A dental turbine's chuck must hold 1.59 to 1.60 mm bur shanks against a 22 N pull and 16 N mm, at rest and at 400,000 rpm. It sits in a spindle whose bore steps from 2.36 mm up to 2.53 mm; distances run rearward from that step. The 2.36 mm bore is free for 0.75 mm ahead of it. A fixed strip at 7.45 mm stops the shank. From 2.88 to 5.88 mm, a wheel pressed on outside narrows the bore by up to 0.0045 mm.

Two wedges, one on each side of the shank, open the chuck. They are 0.75 mm wide at their tips and widen at 24° included. The tips rest at 7.0 mm and advance to 6.5 mm, with 40 N at most behind them. The chuck goes in from the rear, is steam sterilised, and is needed 10,000 times a year.

Two fingers, parted by a 0.7 mm slit, clamp by their own spring. Stainless 420 hardens to a spring and stands steam.

A 2.37 mm foot is pressed into the smaller bore, and the 2.52 mm body meets the step, which takes the pull.

The vees are 1.534 mm across, so every shank spreads them. A 15° cone leads it in. Each finger rocks on a 0.4 mm heel in the spindle's bore and thins both ways, which spares the slit's end; a 1.1 mm hole ends the slit.

At full stroke the wedges hold each tip 0.156 mm out. Tips of 2.18 mm leave 0.175 mm for that.

It is turned with a stub of bar, which holds it for broaching, drilling and slitting. Foot and heels are ground in one holding after hardening.

I expect 33 N of grip at rest. At speed the fingers' mass cuts that to about 23 N, which holds 18 N mm (23 N x 0.795 mm), and opening takes about 39.7 N at the stop.

Three sizes bring it there. With tips bored to 1.6 mm and vees of 76°, 1.525 mm across, it would hold only 19 N and 15 N mm at speed, which misses by 3 N and 1 N mm. So the tips are bored to 1.85 mm, from their ends to the vees: the lighter tips give back about 2 N at speed. The vees are closed to 66°: they press about 10% harder on the shank for the same spread. That makes (19 + 2) x 1.1 = 23 N. The shank then bears only about 0.03 mm from the slit's edges, so these are deburred but not rounded. Ramps of 0.3 mm at the slit's mouth would open the tips 0.161 mm, for about 41 N, which is 1 N too much. Ramps of 0.33 mm open them 0.156 mm, for 41 N x 0.156 / 0.161 = 39.7 N. These are estimates with little to spare, so the first chucks must show that they hold a 1.59 mm shank at speed and free a 1.60 mm one at 40 N.

CAD program (CadQuery, mm):

```python
"""Collet. Two spring fingers on a pressed foot. They taper both ways from their heels, which spare the slit's end.
z runs forward from the fingers' tips at z = 0; the step in the spindle's bore is at z = 7.35."""

from math import radians, tan
import cadquery as cq

EDGE = 0.05
FIT = 0.01  # a pressed land is this much over its bore, and a pilot this much under
NOSE_BORE = 2.36
SPINDLE_BORE = 2.53
COLLET_L, FOOT_L, STOP_L, COLLET_BORE = 8.05, 0.7, 0.25, 1.65
COLLET_D, FINGER_TIP_D, WAIST_D, WAIST_AT = SPINDLE_BORE - FIT, 2.18, 2.26, 5.4
FINGER_L, HEEL_L = 3.6, 0.4  # each finger rocks on a ground heel in the spindle's bore, which the impeller's fit narrows
SLIT_W, SLIT_L, SLIT_END_D = 0.7, 6.5, 1.1
GRIP_AF, GRIP_ANGLE, GRIP_AT, GRIP_L = 1.534, 66, 1.7, 0.6  # an ISO 1797 type 3 shank springs the two vees open
GRIP_TILT = 1.5  # the vees lean in toward the tips, so that they lie flat on the shank once sprung
THROAT_D, CROWN_D, TIP_BORE, LEAD_ANGLE = 1.45, 1.57, 1.85, 15  # the tips are bored wide, since their mass loosens the grip at speed
RAMP_L, RAMP_ANGLE = 0.33, 8.5  # the slit's mouth lies flat on the wedges at full stroke
RAMP_SLOPE, LEAD_SLOPE = (tan(radians(a)) for a in (RAMP_ANGLE, LEAD_ANGLE))
RAMP_H = RAMP_L * RAMP_SLOPE


def vee_section():
    """The hollow of one finger where it grips: two flats"""
    s = cq.Workplane("XY").circle(CROWN_D / 2).extrude(GRIP_L, both=True)
    for side in (1, -1):
        flats = cq.Workplane("XY").box(COLLET_D, GRIP_AF, COLLET_D)
        s = s.intersect(flats.rotate((0, 0, 0), (0, 0, 1), side * GRIP_ANGLE / 2))
    return s.intersect(cq.Workplane("XY").box(COLLET_D, COLLET_D, COLLET_D, centered=(False, True, True)))


def lead_at(d):
    """Where the cone that leads the shank into the vees has this diameter"""
    return GRIP_AT + GRIP_L / 2 + (d - GRIP_AF) / 2 / LEAD_SLOPE


heel, stop, throat = FINGER_L + HEEL_L, COLLET_L - FOOT_L, GRIP_AT - GRIP_L / 2
body, foot = COLLET_D / 2, (NOSE_BORE + FIT) / 2
p = (
    cq.Workplane("XZ")
    .polyline([
        (FINGER_TIP_D / 2, 0), (body, FINGER_L), (body, heel),
        (WAIST_D / 2, WAIST_AT), (WAIST_D / 2, SLIT_L), (body, stop - STOP_L), (body, stop), (foot, stop), (foot, COLLET_L),
        (COLLET_BORE / 2, COLLET_L), *[(d / 2, lead_at(d)) for d in (COLLET_BORE, THROAT_D)],
        (THROAT_D / 2, throat), (TIP_BORE / 2, throat), (TIP_BORE / 2, 0),
    ])
    .close()
    .revolve(360, (0, 0, 0), (0, 1, 0))
    .faces(">Z").edges().chamfer(EDGE)
)

vee = vee_section().rotate((0, 0, 0), (0, 1, 0), GRIP_TILT).translate((0, 0, GRIP_AT))
for turn in (0, 180):
    p = p.cut(vee.rotate((0, 0, 0), (0, 0, 1), turn))

slit = (
    cq.Workplane("XZ")
    .polyline([
        (-SLIT_W / 2 - RAMP_H, 0), (SLIT_W / 2 + RAMP_H, 0), (SLIT_W / 2, RAMP_L),
        (SLIT_W / 2, SLIT_L), (-SLIT_W / 2, SLIT_L), (-SLIT_W / 2, RAMP_L),
    ])
    .close()
    .extrude(COLLET_D, both=True)
)
slit_end = cq.Workplane("XZ").moveTo(0, SLIT_L).circle(SLIT_END_D / 2).extrude(COLLET_D, both=True)

result = p.cut(slit.union(slit_end))
```
